Near the left edge of a gantry robot's carriage front are two round inspection holes, 28 mm across, which must be kept shut against dust and opened now and then by a fitter. Each has one M4 thread 27 mm above its centre and one 27 mm below; the counterbores of a joint come within 24 mm at one side, and at the upper hole an adjustable drive plate begins 38 mm below the centre. The yearly need is 360, two on every machine, and they carry no load.

The space is narrow and tall, and so is the cover: 44 x 70 mm, cut by laser from 1.9 mm DC01 sheet.

Half its width is 22 mm, which laps the hole by 8 mm and stops 2 mm short of the counterbores. Half its height is 35 mm, 3 mm clear of the drive plate.

Two screws are enough for a plate this small. They stand on the long axis, where there is room for their heads outside the 28 mm opening. The corners are rounded to 5 mm.

The model, in FreeCAD:

```python
"""Small cover."""

import FreeCAD as App
import Part
from FreeCAD import Vector

THIN_SHEET = 1.9
CLEAR = {3: 3.4, 4: 4.5, 5: 5.5, 6: 6.6, 8: 9, 10: 11, 12: 13.5, 16: 17.5}
SMALL_COVER = (44, 70)
SMALL_COVER_SCREWS = 54
Z = Vector(0, 0, 1)


def pair(across, at=(0, 0)):
    return [(at[0] - across / 2, at[1]), (at[0] + across / 2, at[1])]


def holes(shape, points, out, diameter, depth):
    return shape.cut([Part.makeCylinder(diameter / 2, depth, Vector(*p), out * -1) for p in points])


width, length = SMALL_COVER
cover = Part.makeBox(width, length, THIN_SHEET, Vector(-width / 2, -length / 2, 0))
cover = cover.makeFillet(5, [e for e in cover.Edges if e.BoundBox.ZLength > THIN_SHEET / 2])
cover = holes(cover, [(0, v, THIN_SHEET) for v, _ in pair(SMALL_COVER_SCREWS)], Z, CLEAR[4], THIN_SHEET)

result = cover
Part.show(result)
```
